One half of the cover of a prosthetic knee, for the leg's outer side. Datum: knee axis in the leg's middle plane; x back, y outward, z up; mm.

- Its mirror image meets it at y 0.
- Frame inside: at the axis 73 wide, with its front at x -45.
- Frame holds: rubber sleeves, 3.5 bore, along y at x/z -29.5/-4.5, -14.5/-50, 9/-77, 24/-104; mouths at about y 34, 34, 33.5, 31.
- Calf: a rubber strip, 6 thick, lies in the middle plane with 3.5 holes at 47/-140 and 40.5/-180.
- Ankle cover: reaches x 37.4, up to z -212.
- The thigh folds down behind: keep free x over 28 above z -60 and, behind the axis, |y| under 25 above z -115. Fully folded, its socket comes lower at the calf: at x 57 it reaches down to z -125 at y 0, -110 at |y| 25 and -84 at |y| 38. Keep clear of that too.
- Covers kneecap to calf; half width up to 47.
- Taken off by hand. A kneeling wearer's weight must reach the frame.
- Sun, rain, knocks.
- 3,000 a year.

A thin curved shell for sun and rain, 3,000 times a year, is a job for injection moulding in ASA. The mould parts in the leg's middle plane. The skin leans in from there by 3 degrees, so the shell leaves the mould without slides. The wall is 2.5 mm.

Four tapered pegs of 4 mm push into the frame's 3.5 mm rubber sleeves, and two more into the calf strip. The rubber grips them, takes up tolerances and lets go by hand. No screw shows.

In the kneecap a rib, 1.4 to 2.1 mm thick, ends just ahead of the frame's front. When the wearer kneels, the cap gives slightly and then rests on the frame.

The rear edge sweeps from the knee down to the calf, and the calf is cut out 28 mm to each side, so the thigh can fold between the two halves. A round boss over the knee axis is the widest place, at 42.6 mm. A panel, raised by 1 mm, marks the side.

CAD program (build123d, mm):

```python
"""Outer guard."""

import math
from bisect import bisect
from functools import cache
from itertools import accumulate
from build123d import *

X, Y, Z = Vector(1, 0, 0), Vector(0, 1, 0), Vector(0, 0, 1)
FRAME_WALL = 2.5
FRAME_ROWS = ((-211, -23, 23, 23, 2), (-200, -24.5, 24, 24, 2), (-178, -26, 27, 25, 2.2), (-160, -27, 34, 26.5, 2.4), (-137, -28, 41, 28.5, 2.6),
              (-98, -31, 51, 31.5, 2.7), (-63, -35, 48, 34, 3), (-40, -39, 46, 35.5, 3.3), (-20, -43, 46.5, 36, 3.5), (6, -46, 47, 36.5, 3.6), (23, -47, 47, 36.7, 3.6))
GUARD_WALL, GUARD_SEAM_Y, GUARD_DRAFT = 2.5, 0.1, 3
GUARD_ROWS = ((-238, -32, 40.5, 34, 2.1, 2.3), (-211, -32, 42, 34, 2.1, 2.3), (-184, -33, 46, 34, 2.1, 2.4), (-153, -35, 52, 35, 2.2, 3), (-127, -37, 57, 36.5, 2.3, 4.2),
              (-106, -40, 58, 38, 2.5, 5), (-75, -46, 57, 39.5, 2.8, 5), (-40, -54, 52, 40.5, 3.4, 4), (-18, -57, 48, 41, 3.5, 3.5), (5, -58.5, 46, 41, 3.5, 3.4),
              (25, -55.5, 43, 40, 3.5, 3.4), (40, -47, 38, 34.5, 3.5, 3.4))
GUARD_EDGE = (((-64, 37), (-51, 35.5), (-40, 31), (-25, 28), (-10, 26), (8, 22.5), (18, 14), (21, 1), (17, -14), (13.5, -30), (17, -47), (27, -65), (40, -80),
               (48, -92), (51.5, -103), (54, -116), (57, -127), (64, -135)),
              ((64, -135), (64, -232)), ((64, -232), (36, -232)), ((36, -232), (34, -208), (37, -179), (42.5, -153), (43.5, -140)),
              ((43.5, -140), (30, -122), (14, -103), (-1, -81), (-14, -60), (-25, -40), (-32.5, -18), (-35.2, -1)),
              ((-35.2, -1), (-37, 1.5), (-43, 1.5), (-45, -1)), ((-45, -1), (-45, -28)), ((-45, -28), (-47.5, -35.5), (-53, -39.5), (-64, -40)), ((-64, -40), (-64, 37)))
GUARD_PANEL = (((-2, -40), (12, -60), (27, -81), (38, -98)), ((38, -98), (37, -108), (29, -113)),
               ((29, -113), (15, -96), (0, -74), (-12, -52)), ((-12, -52), (-10, -43), (-2, -40)))
PANEL_RISE = 1
CALF_GAP = ((28, -90), (28, -127.5, 12), (0, -129), (-28, -127.5, 12), (-28, -90))  # y, z, radius: the opening as seen from behind
BOSS_Y, BOSS_R, BOSS_NOSE_X, BOSS_NOSE_R, BOSS_RINGS = 42.6, 16, -21, 5.5, (4, 9)
CAP_RIB_X, CAP_RIB_Z, CAP_RIB_T = -46.2, -2, 1.6  # a rib in the knee cap passes a kneeling wearer's weight to the frame
GUARD_PEGS = ((-29.5, -4.5), (-14.5, -50), (9, -77), (24, -104))  # x, z: in the frame
SPINE_PEGS = ((47, -140), (40.5, -180))  # in the closure strip
PEG_D = 4


def polar(r, angle):
    return r * math.cos(math.radians(angle)), r * math.sin(math.radians(angle))


def xz(point, y=0):
    return Vector(point[0], y, point[1])


def side_plane(y):
    """Sketches lie in x and z at that y; the normal is -y."""
    return Plane.XZ.offset(-y)


def outline(points, plane=Plane.XZ, radius=0):
    """A polygon; a third number at a corner, or else radius, rounds it."""
    with BuildSketch(plane) as sketch:
        with BuildLine():
            Polyline(*[p[:2] for p in points], close=True)
        make_face()
        for p in points:
            if r := (p[2] if len(p) > 2 else radius):
                fillet(sketch.vertices().sort_by_distance((*p[:2], 0))[0], r)
    return sketch.sketch


def taper(start, along, d0, d1, length, mode=Mode.ADD):
    with Locations(Plane(start, z_dir=along)):
        Cone(d0 / 2, d1 / 2, length, align=(Align.CENTER, Align.CENTER, Align.MIN), mode=mode)


def block(x0, x1, y0, y1, z0, z1, mode=Mode.ADD):
    with Locations(((x0 + x1) / 2, (y0 + y1) / 2, (z0 + z1) / 2)):
        Box(abs(x1 - x0), abs(y1 - y0), abs(z1 - z0), mode=mode)


def spaced(fine, shares):
    """The points at these shares of a polyline's length."""
    run = [0, *accumulate((b - a).length for a, b in zip(fine, fine[1:]))]
    spots = [(bisect(run, s := run[-1] * share) - 1, s) for share in shares]
    return [fine[i] + (fine[i + 1] - fine[i]) * ((s - run[i]) / (run[i + 1] - run[i])) for i, s in spots]


def rounded_square(angle, fullness):
    """Sine and cosine of the angle, drawn out to a curve of that fullness (front, rear)."""
    c, s = polar(1, angle)
    n = fullness[-1 if s > 0 else 0]
    return [v / (abs(s) ** n + abs(c) ** n) ** (1 / n) for v in (s, c)]


def closed_curve(fine, count=24):
    return Wire([Edge.make_spline(spaced(fine, [(k + 0.5) / count for k in range(count)]), periodic=True, parameters=list(range(count + 1)))])


def oval(row, inset=0):
    z, front, rear, half, *fullness = row
    return closed_curve([Vector((front + rear) / 2 + s * ((rear - front) / 2 - inset), c * (half - inset), z) for k in range(721) for s, c in [rounded_square(k / 2, fullness)]])


def half_oval(row, inset, count=22):
    """The half toward -y, which leans in from the middle plane by the guard's draft and reaches a little past it."""
    z, front, rear, half, *fullness = row
    past, lean = 2 + inset / 2, math.tan(math.radians(GUARD_DRAFT))
    fine = [Vector((front + rear) / 2 + s * ((rear - front) / 2 - inset + y * lean), y, z)
            for k in range(361) for s, c in [rounded_square(90 + k / 2, fullness)] for y in [past + c * (half - inset + past)]]
    points = [fine[0], *spaced(fine, [k / count for k in range(1, count)]), fine[-1]]
    return Wire([Edge.make_spline(points, parameters=list(range(count + 1))), Edge.make_line(fine[-1], fine[0])])


def row_at(rows, z):
    """The row at height z, on curves that pass through the given rows without overshoot."""
    rates = [[(v - u) / (b[0] - a[0]) for u, v in zip(a, b)] for a, b in zip(rows, rows[1:])]
    slopes = [rates[0], *([2 * p * q / (p + q) if p * q > 0 else 0 for p, q in zip(a, b)] for a, b in zip(rates, rates[1:])), rates[-1]]
    k = min(max(bisect([r[0] for r in rows], z) - 1, 0), len(rows) - 2)
    h = rows[k + 1][0] - rows[k][0]
    t = (z - rows[k][0]) / h
    return [(1 + 2 * t) * (1 - t) ** 2 * a + t * (1 - t) ** 2 * h * p + t * t * (3 - 2 * t) * b + t * t * (t - 1) * h * q
            for a, b, p, q in zip(rows[k], rows[k + 1], slopes[k], slopes[k + 1])]


def levels(z0, z1, step):
    count = max(round((z1 - z0) / step), 4)
    return [z0 + (z1 - z0) * k / count for k in range(count + 1)]


@cache
def skin(rows, inset=0, bottom=None, top=None, step=14, section=oval):
    """A smooth upright solid through rows; inset gives the room inside a wall."""
    return Solid.make_loft([section(row_at(rows, z), inset) for z in levels(rows[0][0] if bottom is None else bottom, rows[-1][0] if top is None else top, step)])


def guard_skin(inset=0, bottom=None, top=None):
    return skin(GUARD_ROWS, inset, bottom, top, 12, half_oval)


def side_prism(runs, draft=1.5, y0=1, y1=-46):
    """What lies within a curved side outline; it is true to size at y = -24 and narrows outward by draft."""
    corners = [Vector(*p) for run in runs for p in run[:-1]]
    wires = []
    for y in (y0, y1):
        moved = {}
        for a, p, b in zip(corners[-1:] + corners, corners, corners[1:] + corners[:1]):
            n0, n1 = Z.cross(p - a).normalized(), Z.cross(b - p).normalized()
            moved[p.X, p.Y] = xz(tuple(p + (n0 + n1) / (1 + n0.dot(n1)) * (y + 24) * math.tan(math.radians(draft))), y)
        wires.append(Wire([Edge.make_spline([moved[p] for p in run]) for run in runs]))
    return Solid.make_loft(wires, ruled=True)


def keyhole(y, inset):
    """The outline of the boss over the knee axis."""
    with BuildSketch(side_plane(y)) as sketch:
        Circle(BOSS_R - inset)
        with Locations((BOSS_NOSE_X / 2, 0)):
            SlotCenterToCenter(-BOSS_NOSE_X, 2 * (BOSS_NOSE_R - inset))
        fillet(sketch.vertices().filter_by_position(Axis.X, BOSS_NOSE_X + 1, -1), 6 + inset)
    return sketch.sketch


@cache
def guard_outside():
    """The solid that the inner side's guard is the skin of."""
    with BuildPart() as panel:
        add(guard_skin(-PANEL_RISE, -130, -25))
        add(side_prism(GUARD_PANEL, 3, -15), mode=Mode.INTERSECT)
    with BuildPart() as outside:
        add(guard_skin())
        add(side_prism(GUARD_EDGE), mode=Mode.INTERSECT)
        add(panel.part)
        loft([keyhole(-BOSS_Y + 4, -1), keyhole(-BOSS_Y, 0.6)], ruled=True)
        for r in BOSS_RINGS:
            with Locations(side_plane(-BOSS_Y - 0.4)):
                Torus(r, 0.9, mode=Mode.SUBTRACT)
        block(-70, 70, -GUARD_SEAM_Y, 5, -250, 50, Mode.SUBTRACT)
    return outside.part


def skin_y(rows, point, inset=0):
    """How far a skin lies from the middle plane at a point (x, z)."""
    _, front, rear, half, n, *_ = row_at(rows, point[1])
    return (half - inset) * (1 - abs((point[0] - (front + rear) / 2) / ((rear - front) / 2 - inset)) ** n) ** (1 / n)


@cache
def guard_room():
    """The room inside that guard and the opening in its calf, less its pegs and its rib."""
    with BuildPart() as room:
        extrude(outline(CALF_GAP, Plane.YZ), 70, dir=X)
        add(guard_outside(), mode=Mode.INTERSECT)
        add(guard_skin(GUARD_WALL))
        loft([keyhole(-BOSS_Y + 8, 1), keyhole(-BOSS_Y + GUARD_WALL, 3)], ruled=True)
        for peg in GUARD_PEGS:
            taper(xz(peg, -skin_y(FRAME_ROWS, peg, FRAME_WALL)), -Y, PEG_D, PEG_D + 0.3, 15, Mode.SUBTRACT)
        for peg in SPINE_PEGS:
            taper(xz(peg, -0.6), -Y, PEG_D, PEG_D + 0.6, 32, Mode.SUBTRACT)
        ends = [outline([(CAP_RIB_X - draft, CAP_RIB_Z - t), (-62, CAP_RIB_Z - t), (-62, CAP_RIB_Z + t), (CAP_RIB_X - draft, CAP_RIB_Z + t)], side_plane(y))
                for y, draft, t in ((-0.6, 0.35, CAP_RIB_T / 2 - 0.1), (-36, 0, CAP_RIB_T / 2 + 0.25))]
        loft(ends, ruled=True, mode=Mode.SUBTRACT)
    return room.part


@cache
def make_inner_guard():
    with BuildPart() as guard:
        add(guard_outside())
        add(guard_room(), mode=Mode.SUBTRACT)
    return guard.part


with BuildPart() as guard:
    add(make_inner_guard())
    mirror(about=Plane.XZ, mode=Mode.REPLACE)

result = guard.part
```
